Side skirt and splash plate behind the left rear wheel of an outdoor robot, 40 a year.
- Datum: the deck's left rear corner, at its underside. The floor is 324 mm below.
- Deck: plywood; two 4.2 mm screws go up into it, 23 and 178 mm ahead of the datum and 37 mm inboard. The skirt's outside is flush with the deck's edge.
- Tyre: Ø250, from 55 mm inboard to 45 mm outboard of the deck's edge. At the top of its travel its axis is 220 mm ahead and 175 mm below. Keep 10 mm clear.
- It must stop spray from reaching the sensor and contacts at the robot's tail, nearer the middle.
- Two braces are welded inside, between the splash plate and the deck.
- At least 80 mm free above the floor.
- Load: boots and hands, 50 N.

The side face and the splash plate meet at the rear corner, so I make them one sheet: 2 mm 5052-H32, laser-cut and folded. No seam then lies in the spray.

The side face steps up over the tyre. Its lower edge is 39 mm below the deck there, and its nearest corner stays about 12 mm from the risen tyre; from there it slants down behind the wheel. The splash plate folds inward along the rear edge and reaches 205 mm inboard, well past the tyre's inner face. The lowest edge is 102 mm above the floor.

A 46 mm fold along the top lies under the deck and takes both screws. The front edge and the slanted edge are folded in as well, 50 and 30 mm, which stiffens them against a boot. Every fold stops 5 mm short of its corners, so neighbouring folds stay apart in the flat sheet. The slanted one needs a gooseneck tool to clear it at the last bend.

CAD program (CadQuery, mm):

```python
"""Left rear skirt. x runs rearward, y up from the floor, and z outboard from the side face's outside; the deck's corner, the brief's datum, is at (808, 324, 0)."""

import cadquery as cq

DECK_TOP, FACING_T, PLY_T, SHEET = 340, 1, 15, 2
FRAME_TOP = DECK_TOP - FACING_T - PLY_T
DECK_Y = 425
ARCH_Z = 285  # the tyres rise 24 on the bogies and keep 10 clear
SKIRT_FLANGE, SPLASH_FLANGE = 46, 205
REAR_SKIRT = [(606, FRAME_TOP), (606, ARCH_Z), (686, ARCH_Z), (790, 178), (790, 102), (815, 102), (815, FRAME_TOP)]
REAR_SKIRT_SCREWS = (630, 785)
SKIRT_SCREW_Y = 388
REAR_SKIRT_HOLES = [(720, 311), (795, 311), (796, 241)]
REAR_SKIRT_SEAM = [(766, 318), (766, 212)]
SEAM_W = 0.5
SEAM_DEPTH = 0.3
BEND = 2 * SHEET  # outside bend radius


def fold(plate, a, b, depth):
    """Replaces the plate's edge from a to b, with the plate to the left of it, by a flange folded inboard to depth."""
    a, b = cq.Vector(*a), cq.Vector(*b)
    length = (b - a).Length
    along = (b - a).normalized()
    edge = cq.Workplane(cq.Plane(origin=a, xDir=cq.Vector(along.y, -along.x, 0), normal=along))

    relief = edge.moveTo(-BEND, 0).rect(BEND + 1, SHEET, centered=False).extrude(length)
    flange = (
        edge.workplane(offset=BEND + 1)
        .moveTo(-BEND - 0.5, 0)
        .lineTo(-BEND, 0)
        .tangentArcPoint((0, BEND), relative=False)
        .lineTo(0, depth)
        .lineTo(-SHEET, depth)
        .lineTo(-SHEET, BEND)
        .tangentArcPoint((-BEND, SHEET), relative=False)
        .lineTo(-BEND - 0.5, SHEET)
        .close()
        .extrude(length - 2 * (BEND + 1))
    )
    return plate.cut(relief).union(flange)


# A face with its outside on z = 0 and edges folded inward: each folded edge has its own depth
skirt = cq.Workplane("XY").polyline(REAR_SKIRT).close().extrude(-SHEET)
for k, depth in {0: 50, 2: 30, 5: SPLASH_FLANGE, 6: SKIRT_FLANGE}.items():
    skirt = fold(skirt, REAR_SKIRT[k], REAR_SKIRT[(k + 1) % len(REAR_SKIRT)], depth)

screw_holes = (
    cq.Workplane("XZ", origin=(0, FRAME_TOP, 0))
    .pushPoints([(x, SKIRT_SCREW_Y - DECK_Y) for x in REAR_SKIRT_SCREWS])
    .circle(4.5 / 2)
    .extrude(SHEET)
)

# The seam that the laser marks in the sheet's outside
(seam_x, seam_top), (_, seam_bottom) = REAR_SKIRT_SEAM
seam = cq.Workplane("XY", origin=(seam_x, (seam_top + seam_bottom) / 2, 0)).box(
    SEAM_W, seam_top - seam_bottom + SEAM_W, 2 * SEAM_DEPTH
)

face_holes = cq.Workplane("XY").pushPoints(REAR_SKIRT_HOLES).circle(7 / 2).extrude(-SHEET)

result = skirt.cut(screw_holes).cut(seam).cut(face_holes)
```
